- Hangs a front corner of a floor scrubber's plastic splash skirt from the tank above it. Two a machine, 4,000 a year.
- Datum: an M8 thread in the tank's flat underside.
- The skirt's roof is bolted on by an M6 bolt, 88 mm ahead of the datum. The roof's underside is 68 mm below the tank.
- The skirt also has a raised collar. Its lip ends 11 mm ahead of the datum, and lies 9 to 13 mm below the tank.
- A valve stands 34 mm behind the datum, and another plate's edge 21 mm inboard of it.
- Load: 50 N up or down at the skirt bolt, from the skirt's shaking, besides knocks against walls.
- Splashed with detergent.

A straight strut from thread to skirt bolt would run into the collar's lip. So the bracket goes round it: a short flange under the tank, a leg down behind the lip, then a long foot forward under the skirt's roof. The leg stands about 24 mm behind the thread, clear of the valve.

It is one strip of 4.76 mm mild steel, 40 mm wide, which just clears the plate inboard. Laser cutting and two folds make it, and zinc plating protects it.

The weakest place is the 9 mm hole at the tank screw. There, 50 N acts at 88 mm on a section modulus of 117 mm³, which gives 38 MPa. A foot put on the skirt with about 310 N on one bracket would bend it; I accept that, since nobody needs to stand there.

The part in FreeCAD (millimetres):

```python
"""Skirt bracket."""

import FreeCAD as App
import Part
from FreeCAD import Vector

HEAVY = 4.76
SIDES = (-1, 1)
BELLY_Z = 216
SKIRT_WALL = 4
SKIRT_LEVELS = [(70, 3, 264, 18, 403, 219), (116, 3.5, 263.5, 18, 403, 218.5), (152, 12, 255, 18, 408, 217.5)]
SKIRT_BOLT = (34, 101)

SKIRT_BRACKETS = [(122, s * SKIRT_BOLT[1], BELLY_Z) for s in SIDES]


def bend_edges(shape, x):
    """The edges along Y at the given x."""
    return [
        e for e in shape.Edges
        if abs(e.CenterOfMass.x - x) < 1e-4 and abs(e.CenterOfMass.y) < 1e-4
    ]


def make_skirt_bracket():
    top, low = -HEAVY / 2, SKIRT_LEVELS[-1][0] - SKIRT_WALL - HEAVY / 2 - BELLY_Z
    reach = SKIRT_BOLT[0] - SKIRT_BRACKETS[0][0]
    half = HEAVY / 2
    outline = [
        (-14, top + half),
        (24 + half, top + half),
        (24 + half, low - half),
        (reach - 12, low - half),
        (reach - 12, low + half),
        (24 - half, low + half),
        (24 - half, top - half),
        (-14, top - half),
    ]
    points = [Vector(x, -20, z) for x, z in outline]
    bracket = Part.Face(Part.makePolygon(points + points[:1])).extrude(Vector(0, 40, 0))

    # inside of the bends, then outside
    bracket = bracket.makeFillet(HEAVY, bend_edges(bracket, 24 - half))
    bracket = bracket.makeFillet(2 * HEAVY, bend_edges(bracket, 24 + half))

    bracket = bracket.cut(Part.makeCylinder(9 / 2, 5, Vector(0, 0, top + half), Vector(0, 0, -1)))
    return bracket.cut(Part.makeCylinder(6.6 / 2, 5, Vector(reach, 0, low - half)))


result = make_skirt_bracket()
Part.show(result)
```
